- The grip on one side of a fish-shaped pocket pipe tool, sold beside briar pipes.
- It is glued to a flat steel plate. Datum: the plate's nose, x to the tail, y to the back, z outward.
- Plate outline as corners x, y (blend radius): 0, 0 (0.4); 19, -5.6 (70); 40, -6 (140); 69, -2.4 (150); 90.5, -3.4 (8); 93, -3 (0.4); 93, 3 (0.4); 90.5, 3.4 (8); 78.5, 1.7 (45); 63, 4.8 (60); 39, 13 (100); 18.7, 16.9 (18); 8.2, 13.5 (8).
- Two pins cross at (18, 6) and (64.2, 1.3), with 1.7 mm shanks that swell 0.1 mm. They are peened at the outer face, end flush and show; the front one is the eye.
- A metal foot with a 6.2 mm neck, centred 1.84 mm below the datum face, butts on the tail.
- The whole tool may weigh 50 g; its metal takes about 35 g.
- Hands, sweat and pocket wear.
- 20,000 a year, plus mirrored mates.

Rosewood suits a tool sold beside briar, feels warm, and adds only a few grams. Steel or brass of this thickness would weigh 26 to 28 g a side and break the limit; even aluminium, at about 9 g a side, would bring the tool to 53 g.

- The scale is 3 mm thick, routed from planed strip with the grain lengthwise, then sanded and oiled.
- Its outline stays 0.15 mm inside the plate, so a bright steel line shows round the wood. Only the tail runs full length, to butt against the foot. The plate's corners are rounded 0.4 mm: sharp wood would reach its edge at the nose and overhang it by 0.05 mm at the two tail corners. Small flats therefore take off the wood's corners, 0.4 mm wide at the nose and 0.45 mm at the tail. They leave 0.15 to 0.25 mm of steel showing round the nose; at the tail corners the bright line runs out where the wood meets the foot.
- From x = 67 an arc thins it to 1.6 mm at the tail. The outer face then ends 3.44 mm from the foot's axis, close to the neck's 3.1 mm radius; at full thickness it would stand 1.7 mm above the neck.
- The outer edges are rounded 1.5 mm for the hand, except across the tail, which meets the foot.
- The pin holes are 1.8 mm, countersunk to 2.5 mm. The shallow seat lets a light peened head hold without splitting the wood.

Every cut is made from the outer side, so the glue face stays flat.

The model, in CadQuery:

```python
"""Upper scale."""

import math

import cadquery as cq

SCALE_T = 3
TAIL = 93
TAIL_W = 6
BELLY = [(19, -5.6, 70), (40, -6, 140), (69, -2.4, 150), (90.5, -3.4, 8)]
BACK = [(90.5, 3.4, 8), (78.5, 1.7, 45), (63, 4.8, 60), (39, 13, 100), (18.7, 16.9, 18), (8.2, 13.5, 8)]
REVEAL = 0.15  # the steel plate shows as a bright line round the wood
EDGE_R = 1.5
THIN_FROM = 67  # the wood thins from here to the tail
TAIL_T = 1.6
PIN_HOLE = 1.8
PIN_HEAD = 2.5
EYE = (18, 6)
REAR_PIN = (64.2, 1.3)
PINS = [EYE, REAR_PIN]
# triangles that take off the sharp corners at the nose and tail, where the plate is rounded
CORNER_CUTS = [
    [(0, 1.4), (-1, -1.2), (1, -1.2)],
    [(TAIL - 1, -3.6), (TAIL + 1, -3.6), (TAIL + 1, -1.6)],
    [(TAIL - 1, 3.6), (TAIL + 1, 1.6), (TAIL + 1, 3.6)],
]


def outline(corners):
    """Closed polyline from a sharp first corner, each later corner rounded to its radius."""
    points = [cq.Vector(x, y) for x, y, _ in corners]
    sketch = cq.Workplane("XY").moveTo(points[0].x, points[0].y)
    for i in range(1, len(corners)):
        corner, radius = points[i], corners[i][2]
        if radius == 0:
            sketch = sketch.lineTo(corner.x, corner.y)
            continue
        back = (points[i - 1] - corner).normalized()
        ahead = (points[(i + 1) % len(points)] - corner).normalized()
        setback = radius / math.tan(back.getAngle(ahead) / 2)
        start = corner + back * setback
        end = corner + ahead * setback
        sketch = sketch.lineTo(start.x, start.y).tangentArcPoint((end.x, end.y), relative=False)
    return sketch.close()


def scale_outline():
    end = TAIL + REVEAL  # the wood butts against the foot
    corners = [(0, 0, 0), *BELLY, (end, -TAIL_W / 2, 0), (end, TAIL_W / 2, 0), *BACK]
    return outline(corners).offset2D(-REVEAL, "intersection")


# the thinning arc leaves the top face tangentially
run, drop = TAIL - THIN_FROM, SCALE_T - TAIL_T
thin_r = (run**2 + drop**2) / (2 * drop)
half_angle = math.atan2(drop, run)
thin_mid = (
    THIN_FROM + thin_r * math.sin(half_angle),
    SCALE_T - thin_r * (1 - math.cos(half_angle)),
)
thinning = (
    cq.Workplane("XZ")
    .moveTo(THIN_FROM, SCALE_T)
    .threePointArc(thin_mid, (TAIL, TAIL_T))
    .lineTo(TAIL, SCALE_T)
    .close()
    .extrude(TAIL_W, both=True)
)

scale = scale_outline().extrude(SCALE_T).cut(thinning)

# round the top edges along the flanks, leaving the tail end square
scale = scale.edges("not |Y").filter(lambda e: e.BoundingBox().zmin > 1).fillet(EDGE_R)

# the corners come off last, as the rounding above needs them sharp
for triangle in CORNER_CUTS:
    scale = scale.cut(cq.Workplane("XY").polyline(triangle).close().extrude(2 * SCALE_T, both=True))

result = (
    scale.copyWorkplane(cq.Workplane("XY", origin=(0, 0, SCALE_T)))
    .pushPoints(PINS)
    .cskHole(PIN_HOLE, PIN_HEAD, 90)
)
```
